We need the low front wall of a countertop topping dispenser, 1,500 a year. Take x from the cabinet's centreline (right positive, seen from the front), y back from the wall's outer face and z up from the counter.

It stands between two side walls with inner faces at x = ±176.8, and is joined to each by 4 mm rivets at y = 13, z = 32 and 149. A bottom plate lies at z = 20.9. The side walls' own bottom flanges start at y = 23. The deck's top is at z = 184, and its front flange hangs directly behind the wall, from y = 1.5.

A push button sits at x = −144, z = 56: 19 mm threaded barrel, 26 mm bezel, and a nut 22 mm across flats behind. Customers press it with up to about 8 N. The wall is splashed with oil and wiped wet every day.

The deck's flange leaves 1.5 mm for the wall, so I use 1.21 mm 304, which also stands the wet wiping. It is laser cut and folded three times.

A 22 mm flange at each side runs the full height and takes the two rivets. The bottom edge is turned in 20 mm and lies on the bottom plate. This stiffens the edge and ends 3 mm before the side walls' flanges. It is 2 mm shorter than the face at each end, which keeps the bends apart at the corners.

The button's hole is 19.2 mm, a loose fit on the barrel and well covered by the bezel. It needs no reinforcement for 8 N.

CAD program (OpenSCAD, mm):

```openscad
// Front panel.

$fn = 96;

T = 1.21;
T_STOUT = 1.9;
RIVET_HOLE = 4.1;
W = 356;
INNER = W / 2 - T; // inner face of the sides
FOOT_H = 19;
BASE = FOOT_H + T_STOUT; // top of the bottom cover
DECK = 184; // top of the low front part
LAP = 22; // flanges
FRONT_RIVETS = [for (z = [32, 149]) [13, z]];
FRONT_BUTTON = [-144, 56];
BUTTON_D = 19;

half = INNER - 2 * T;
low = BASE + 2 * T;
eps = 0.01;

// A square bend of inside radius t with its leg. From the middle of the outside corner, the sheet runs along x and the leg along y.
// The bend runs into the sheet by eps.
module flange(width, reach, t = T) {
    step = 360 / $fn;
    linear_extrude(width, center = true)
        polygon([
            for (a = [270:-step:180]) [2 * t + 2 * t * cos(a), 2 * t + 2 * t * sin(a)],
            [0, reach],
            [t, reach],
            for (a = [180:step:270]) [2 * t + t * cos(a), 2 * t + t * sin(a)],
            [2 * t + eps, t],
            [2 * t + eps, 0]
        ]);
}

// Pins for round holes, about the xy plane.
module pins(d, points, depth = 10) {
    for (p = points)
        translate(p)
            cylinder(d = d, h = depth, center = true);
}

difference() {
    union() {
        translate([0, T / 2, (low + DECK) / 2])
            cube([2 * half, T, DECK - low], center = true);
        for (s = [0, 1])
            mirror([s, 0, 0])
                translate([-INNER, 0, (low + DECK) / 2])
                    flange(DECK - low, LAP);
        translate([0, 0, BASE])
            rotate([0, -90, 0])
                flange(2 * half - 4, LAP - 2);
    }
    rotate([90, 0, 90])
        pins(RIVET_HOLE, FRONT_RIVETS, W);
    rotate([90, 0, 0])
        pins(BUTTON_D + 0.2, [FRONT_BUTTON]);
}
```
